This is the bottom member of a welded door frame, and people step on it. Heights are from the floor, depths run back from the door leaf's landing face.

- The leaf is 860 mm wide. Its underside rises in three steps, at heights 46, 60 and 74 mm; the upright faces that carry its seals lie at depths 19, 84 and 97 mm.
- Leave 5 mm under each step and 4 mm behind each seal face.
- The jambs at both ends have their steps at the same distances from the leaf. The frame's back lies at depth 130 mm. Corners must close, and the frame is coated white as a whole.
- A separate support stands on the floor under the lowest tread.
- Load: a 100 kg person on one foot.
- Mop water reaches the foot.
- 2,000 a year, in many widths.

The leaf fixes the stair. Taking 5 mm off its steps gives treads at 41, 55 and 69 mm; adding 4 mm to its seal faces puts the risers at depths 23, 88 and 101 mm.

I fold the whole section from one strip of 1.5 mm DC01 steel. At 2,000 a year in many widths, laser and press brake need no tooling for each size. Face and back both run down to the floor, so the sill stands on two walls, and a return along the floor stiffens the back one. All seven bends have the same 4 mm inside radius.

The ends are cut so that the flats meet the jambs at 45° and the webs meet corner to corner. Only some bends need relief there, and the weld closes the corners. The sill is 916 mm long at its foot. It is powder-coated after welding, so the seams are covered against mop water too.

The part in CadQuery (millimetres):

```python
"""Sill. X runs along it, Y up from the leaf's lower edge, which is 28 mm above the floor, and Z back from the leaf's landing face."""

import cadquery as cq

LEAF_W = 860
LEAF_Z = 28
SHEET = 1.5
FRAME_R = 4
WEBS = (18, 32, 46)  # insets of the leaf's three steps
LANDS = (19, 84, 97)  # depths of the faces that press the seals
GAP = 5
SEAL_GAP = 4
FRAME_FACE, FRAME_BACK, FRAME_FLANGE, FRAME_RETURN = LANDS[0] + SEAL_GAP, 130, 60, 26


def block(x0, x1, y0, y1, z0, z1):
    return cq.Workplane("XY").box(x1 - x0, y1 - y0, z1 - z0, centered=False).translate((x0, y0, z0))


HALF = SHEET / 2
STAIR = [(u, y) for u, a, b in zip(WEBS, LANDS, LANDS[1:]) for y in (a, b)]
FRAME_SECTION = [*((u - GAP - HALF, y + SEAL_GAP + HALF) for u, y in (*STAIR, (WEBS[-1], LANDS[-1]))),
                 (WEBS[-1] - GAP - HALF, FRAME_BACK - HALF), (HALF - LEAF_Z, FRAME_BACK - HALF), (HALF - LEAF_Z, FRAME_BACK - FRAME_RETURN)]


def folded(section, length, r, t=SHEET):
    """Sheet of thickness t along the section's middle line, bent with inner radius r."""
    bend = r + t / 2
    points = [cq.Vector(*p) for p in section]
    runs = [(b - a).normalized() for a, b in zip(points, points[1:])]
    sides = [cq.Vector(-d.y, d.x) * (t / 2) for d in runs]
    # the flat runs stop short of each corner, where the bends begin
    starts = [points[0], *(p + d * bend for p, d in zip(points[1:-1], runs[1:]))]
    ends = [*(p - d * bend for p, d in zip(points[1:-1], runs)), points[-1]]

    # one face of the sheet forward, the other one back
    there = [((a + s).toTuple()[:2], (b + s).toTuple()[:2]) for a, b, s in zip(starts, ends, sides)]
    back = [((b - s).toTuple()[:2], (a - s).toTuple()[:2]) for a, b, s in zip(starts, ends, sides)][::-1]

    outline = cq.Workplane("YZ").moveTo(*there[0][0]).lineTo(*there[0][1])
    for start, end in there[1:]:
        outline = outline.tangentArcPoint(start, relative=False).lineTo(*end)
    outline = outline.lineTo(*back[0][0]).lineTo(*back[0][1])
    for start, end in back[1:]:
        outline = outline.tangentArcPoint(start, relative=False).lineTo(*end)
    return outline.close().extrude(length)


section = [(-LEAF_Z, FRAME_FACE + HALF), *FRAME_SECTION]
length = LEAF_W
r = FRAME_R

reach = r + HALF

# half of the sill, mitred at its end
miter = (
    cq.Workplane("XY")
    .polyline([
        (length / 2 + FRAME_FLANGE, -FRAME_FLANGE),
        (length, -FRAME_FLANGE),
        (length, FRAME_FLANGE),
        (length / 2 - FRAME_FLANGE, FRAME_FLANGE),
    ])
    .close()
    .extrude(2 * FRAME_BACK)
)
piece = folded(section, length / 2 + FRAME_FLANGE, r).cut(miter)

for (u, y0), (v, y1) in zip(section, section[1:]):
    if u == v:
        piece = piece.cut(block(length / 2 - u - HALF, length, u - reach, u + reach, min(y0, y1) - HALF, max(y0, y1) + HALF))
for (before, _), (u, y), (after, _) in zip(section, section[1:], section[2:]):
    if max(before, after) > u:
        piece = piece.cut(block(length / 2 - u - reach, length, u - HALF, u + reach, y - reach, y + reach))

result = piece.mirror("YZ", union=True)
```
